Three posts hold a circuit board above the mounting plate of a small robot, at 12,000 posts a year. Under the board hangs a driver module that reaches 14.0 mm below the board's lower face, and the motor leads need at least 4 mm between it and the plate. Each post is screwed from both ends with #2-56 screws, 2.18 in diameter, which pass holes of 2.4 to 2.6 mm and reach up to 5.2 mm into the post. A controller is plugged onto the board by hand and presses one post with 40 N. The posts must not turn while their second screw is tightened, and the robot is used indoors.

Length comes first: 14 mm for the module and 5 for the leads make 19 mm.

A hexagon bar gives a spanner something to hold while the second screw goes in. At 4.76 mm across flats, a wall of 1.3 mm is left outside the thread. Aluminium is light and cuts easily, so each post is sawn from bar, and both ends are faced, drilled and tapped in a collet.

The thread is 6 mm deep, so a screw that reaches 5.2 doesn't bottom before it clamps. The drill goes 8 mm deep plus its point, which leaves room for the tap and still keeps almost 2 mm solid in the middle. The 40 N hardly matters: over the 15.9 mm² round the thread it is 2.5 MPa. Chamfers of 0.3 mm take the sharp corners off both ends.

The model, in CadQuery:

```python
"""Standoff."""

import math
import cadquery as cq

LEAD_IN = 0.3
SCREW_D = 2.18
SCREW_TAP_DRILL = 1.8
STANDOFF_AF, STANDOFF_L, STANDOFF_THREAD, STANDOFF_DRILL = 4.76, 19, 6, 8


corner, point = STANDOFF_AF / math.sqrt(3), SCREW_TAP_DRILL / 2 / math.tan(math.radians(59))

hole = (
    cq.Workplane("XZ")
    .polyline([(0, 0), (SCREW_D / 2, 0), (SCREW_D / 2, STANDOFF_THREAD), (SCREW_TAP_DRILL / 2, STANDOFF_THREAD),
               (SCREW_TAP_DRILL / 2, STANDOFF_DRILL), (0, STANDOFF_DRILL + point)])
    .close()
    .revolve(360, (0, 0, 0), (0, 1, 0))
)
lead_in = (
    cq.Workplane("XZ")
    .polyline([(corner - LEAD_IN, 0), (corner + LEAD_IN, 0), (corner + LEAD_IN, 2 * LEAD_IN)])
    .close()
    .revolve(360, (0, 0, 0), (0, 1, 0))
)

standoff = cq.Workplane("XY").polygon(6, 2 * corner).extrude(STANDOFF_L)
for tool in (hole, lead_in):
    standoff = standoff.cut(tool).cut(tool.mirror("XY", (0, 0, STANDOFF_L / 2)))

result = standoff
```
